Outer link of a wafer robot's arm. Elbow axis at x 0, y 0; z 0 is the elbow hub's top face.

- Hub: 24 spigot, 3 high; three M3 threads on a 33 circle.
- Wrist post at x 160, foot at z 5, threaded M5 from below. Its bearing's inner ring, 12.9 outside, rests at the same level; the outer ring turns.
- Belt at z 6 to 12, reaching 10 from the elbow axis and 19.5 from the wrist's. An idler on a seat at z 4, x 70, y −4.5 presses one run inward past the middle line; it needs 3 either way in y.
- Motor wires run from elbow to wrist above the belt and must be held.
- Lid, 2.5 thick, M3 screws at x 25 and 135, y ±26.5. The hand turns at z 22; the inner link ends at z −2.

Hand and wafer: 10 N, 150 beyond the wrist. 40 a year.

Height is the tight limit, so the link is a shallow tray, 18 mm high, milled from 6061 and anodised black. With its lid it ends at z 20.5, 1.5 under the hand.

Both ends have a 30 mm radius. Walls of 7 leave 23 inside, 3.5 more than the belt needs at the wrist, and take the lid's M3 threads. The floor is 4 thick. In this section, about 12,000 mm⁴, 10 N at 310 mm from the elbow makes 3 MPa, and the wrist sinks about 0.04 mm.

A 24 mm bore centres the link on the hub. At the wrist a boss of 12.6 rises to z 5. It carries post and inner ring but stays off the outer one.

The idler's screw sits in a slot, reached from below to tension the belt. On that side the belt is drawn inward, which leaves room for two pads up to z 14. Wires are tied to them, clear of the belt.

CAD program (build123d, mm):

```python
"""Forearm. The hand's wires are tied to two pads, above the belt. z = 28 here is the brief's z 0."""

from math import acos, atan2, cos, dist, radians, sin
from typing import NamedTuple
from build123d import *

LINK = 160
ELBOW_ROUND = 30
LINK_WALL = 7
FOREARM_Z = (28, 46)
FOREARM_FLOOR = 32
FOREARM_IDLER_AT = (70, -4.5)
IDLER_SHIFT = 3
TIE_PAD = 13
TIE_PAD_TOP = 42
TIE_HOLE = 4.5
SMALL_TIE_HOLE = 3.2
ADD, CUT = Mode.ADD, Mode.SUBTRACT
ON_BASE, FROM_TOP = (Align.CENTER, Align.CENTER, Align.MIN), (Align.CENTER, Align.CENTER, Align.MAX)
WAYS = {"+X": (1, 0, 0), "-X": (-1, 0, 0), "+Y": (0, 1, 0), "-Y": (0, -1, 0), "+Z": (0, 0, 1), "-Z": (0, 0, -1)}


def mid(span):
    return (span[0] + span[1]) / 2


def size(span):
    return span[1] - span[0]


def about(middle, length):
    return middle - length / 2, middle + length / 2


def grid(us, vs):
    return [(u, v) for u in us for v in vs]


def circle(diameter, count, start=0, centre=(0, 0)):
    turns = [radians(start + 360 * k / count) for k in range(count)]
    return [(centre[0] + diameter / 2 * cos(a), centre[1] + diameter / 2 * sin(a)) for a in turns]


def across(axis, level):
    """The sketch plane square to an axis. Its two coordinates are y, z for X; x, z for Y; x, y for Z."""
    return {"X": Plane.YZ.offset(level), "Y": Plane.XZ.offset(-level), "Z": Plane.XY.offset(level)}[axis]


def seat(point, way="+Z", along=None):
    """A place whose z points the given way, and whose x lies along the other."""
    return Plane(point, WAYS[along or ("+Y" if way[1] == "X" else "+X")], WAYS[way]).location


def push(sketch, axis, span, mode=ADD):
    """Extrudes a flat sketch along an axis, over the span."""
    extrude(across(axis, span[0]) * sketch, amount=size(span), dir=WAYS["+" + axis], mode=mode)


def slab(axis, span, us, vs, corner=0, mode=ADD, at=((0, 0),)):
    """A rectangle with round corners, or a pattern of them, extruded along the axis."""
    with BuildSketch(mode=Mode.PRIVATE) as sketch:
        with Locations(*[(mid(us) + u, mid(vs) + v) for u, v in at]):
            RectangleRounded(size(us), size(vs), corner) if corner else Rectangle(size(us), size(vs))
    push(sketch.sketch, axis, span, mode)


def boss(axis, span, diameter, at=((0, 0),), mode=ADD):
    with BuildSketch(mode=Mode.PRIVATE) as sketch:
        with Locations(*at):
            Circle(diameter / 2)
    push(sketch.sketch, axis, span, mode)


def bore(axis, span, diameter, at=((0, 0),)):
    boss(axis, span, diameter, at, CUT)


def tangent(first, second):
    """Where a band leaves one wheel (x, y, radius) and meets the next."""
    (ax, ay, a), (bx, by, b) = first, second
    turn = atan2(by - ay, bx - ax) + acos((a - b) / dist((ax, ay), (bx, by)))
    return [(x + r * cos(turn), y + r * sin(turn)) for x, y, r in (first, second)]


def wrapped(span, wheels, mode=ADD):
    """All within a band that runs clockwise round these wheels; one of negative radius presses on its back."""
    runs = [tangent(a, b) for a, b in zip(wheels, [*wheels[1:], wheels[0]])]
    with BuildSketch(mode=Mode.PRIVATE) as sketch:
        with BuildLine():
            for run, following in zip(runs, [*runs[1:], runs[0]]):
                TangentArc(run[1], following[0], tangent=Line(*run) % 1)
        make_face()
    push(sketch.sketch, "Z", span, mode)


def lozenge(span, first, second, apart, mode=ADD):
    """Two circles of these radii on the x axis, joined by their tangents."""
    wrapped(span, [(0, 0, first), (apart, 0, second)], mode)


def slot(places, wide, shift, deep):
    """Slots that reach so far either way along their places' x; they go down by deep."""
    with BuildSketch(*[Plane(place) for place in places], mode=Mode.PRIVATE) as sketch:
        SlotCenterToCenter(2 * shift, wide)
    extrude(sketch.sketch, amount=-deep, mode=CUT)


def round_roots(piece, axis, spots, radius):
    """Rounds the inside corners that run along the axis at these places, as an end mill leaves them."""
    plane = across(axis, 0)
    edges = piece.edges().filter_by(Axis((0, 0, 0), WAYS["+" + axis]))
    fillet([e for e in edges if any(dist(tuple(plane.to_local_coords(e.center()))[:2], spot) < 0.1 for spot in spots)], radius)


def tie_holes(seats, deep, apart=11, diameter=TIE_HOLE):
    """Two holes for each cable tie; the cable runs along its seat's x."""
    with Locations(*[at * Pos(0, y, 0) for at in seats for y in about(0, apart)]):
        Cylinder(diameter / 2, deep, align=FROM_TOP, mode=CUT)


PITCH = {2: 0.4, 2.5: 0.45, 3: 0.5, 4: 0.7, 5: 0.8, 6: 1, 8: 1.25, 16: 2}
CLEARANCE = {2: 2.4, 2.5: 2.9, 3: 3.4, 4: 4.5, 5: 5.5, 6: 6.6, 8: 9}
HEADS = {  # across, high, key
    "Cap": {2: (3.8, 2, 1.5), 2.5: (4.5, 2.5, 2), 3: (5.5, 3, 2.5), 4: (7, 4, 3), 5: (8.5, 5, 4), 6: (10, 6, 5), 8: (13, 8, 6)},
    "Button": {3: (5.7, 1.65, 2), 4: (7.6, 2.2, 2.5), 5: (9.5, 2.75, 3), 6: (10.5, 3.3, 4), 8: (14, 4.4, 5)},
    "Countersunk": {3: (6.72, 1.86, 2), 4: (8.96, 2.48, 2.5), 5: (11.2, 3.1, 3), 6: (13.44, 3.72, 4)},
    "Set": {3: (3, 0, 1.5), 4: (4, 0, 2), 5: (5, 0, 2.5)},
}
CLINCH_SHANK = 5.4


class Screws(NamedTuple):
    """A pattern of like screws. grip: what they pass before their thread; sunk: the counterbore; nuts: the sheet that carries clinch nuts."""
    head: str
    d: float
    length: float
    grip: float
    sunk: float
    nuts: float
    places: tuple

    def at(self, *frames):
        return self._replace(places=tuple(frame * place for frame in frames for place in self.places))

    def far(self):
        """The same pattern, mirrored across y = 0."""
        planes = [Plane(place) for place in self.places]
        return self._replace(places=tuple(Plane((p.origin.X, -p.origin.Y, p.origin.Z), z_dir=(p.z_dir.X, -p.z_dir.Y, p.z_dir.Z)).location for p in planes))


def screws(head, d, length, way, level, spots, grip, sunk=0, nuts=0):
    """Screws whose heads look the given way and bear at that level."""
    return Screws(head, d, length, grip, sunk, nuts, tuple(seat(across(way[1], level).from_local_coords(spot), way) for spot in spots))


def clear(*patterns):
    """Clearance holes, with their counterbores and countersinks."""
    for s in patterns:
        wide, high, _ = HEADS[s.head][s.d]
        with Locations(*s.places):
            Cylinder(CLEARANCE[s.d] / 2, s.length, align=FROM_TOP, mode=CUT)
            if s.sunk:
                Cylinder((wide + (1 if s.d > 3 else 0.5)) / 2, s.sunk, align=ON_BASE, mode=CUT)
            if s.head == "Countersunk":
                Cone(s.d / 2, wide / 2, high, align=FROM_TOP, mode=CUT)


def clear_slots(s, shift):
    """Clearance slots, with their counterbores."""
    slot(s.places, CLEARANCE[s.d], shift, s.length)
    if s.sunk:
        slot(s.places, HEADS[s.head][s.d][0] + 1, shift, -s.sunk)


def tap(*patterns, past=3):
    """Tapped holes through a wall, or the holes for its clinch nuts."""
    for s in patterns:
        with Locations(*[place * Pos(0, 0, -s.grip) for place in s.places]):
            Cylinder((CLINCH_SHANK if s.nuts else s.d) / 2, s.length - s.grip + past, align=FROM_TOP, mode=CUT)


def tap_blind(*patterns, past=2, drill=3):
    """Blind tapped holes: the thread runs so many pitches past the screw, and the drill so many more."""
    for s in patterns:
        tap(s, past=past * PITCH[s.d])
        with Locations(*[place * Pos(0, 0, -s.length) for place in s.places]):
            Cylinder(round(s.d - PITCH[s.d], 1) / 2, (past + drill) * PITCH[s.d], align=FROM_TOP, mode=CUT)


FOREARM_IDLER_SEAT = seat((*FOREARM_IDLER_AT, FOREARM_FLOOR), "+Z", "+Y")
FOREARM_TIES = [Pos(x, LINK_WALL - ELBOW_ROUND + TIE_PAD / 2, TIE_PAD_TOP) for x in (40, 100)]
UPPER_IDLER_SCREW, FOREARM_IDLER_SCREW = (screws("Button", 3, 8, "-Z", -grip, [(0, 0)], grip, sunk) for grip, sunk in ((3, 0), (2.3, 1.7)))
FOREARM_SCREWS = screws("Countersunk", 3, 10, "+Z", FOREARM_Z[0] + 4, circle(33, 3, 60), 4)
WRIST_POST_SCREW = screws("Countersunk", 5, 12, "-Z", FOREARM_Z[0], [(0, 0)], 5)
FOREARM_LID_SCREWS = screws("Countersunk", 3, 8, "+Z", FOREARM_Z[1] + 2.5, grid(about(LINK / 2, 110), about(0, 2 * ELBOW_ROUND - LINK_WALL)), 2.5)

(low, top), inside, pads = FOREARM_Z, ELBOW_ROUND - LINK_WALL, [at.position.X for at in FOREARM_TIES]
with BuildPart() as piece:
    lozenge(FOREARM_Z, ELBOW_ROUND, ELBOW_ROUND, LINK)
    lozenge((FOREARM_FLOOR, top), inside, inside, LINK, CUT)
    slab("Z", (low, TIE_PAD_TOP), about(0, TIE_PAD), (-ELBOW_ROUND + 1, TIE_PAD - inside), 3, at=grid(pads, [0]))
    round_roots(piece, "Z", [(side, -inside) for x in pads for side in about(x, TIE_PAD)], 7.5)
    boss("Z", (low, FOREARM_FLOOR + 1), 12.6, [(LINK, 0)])
    bore("Z", FOREARM_Z, 24)
    tie_holes(FOREARM_TIES, TIE_PAD_TOP - low, 7, SMALL_TIE_HOLE)
    clear_slots(FOREARM_IDLER_SCREW.at(FOREARM_IDLER_SEAT), IDLER_SHIFT)
    clear(FOREARM_SCREWS, WRIST_POST_SCREW.at(Pos(LINK, 0, 0)))
    tap_blind(FOREARM_LID_SCREWS)

result = piece.part
```
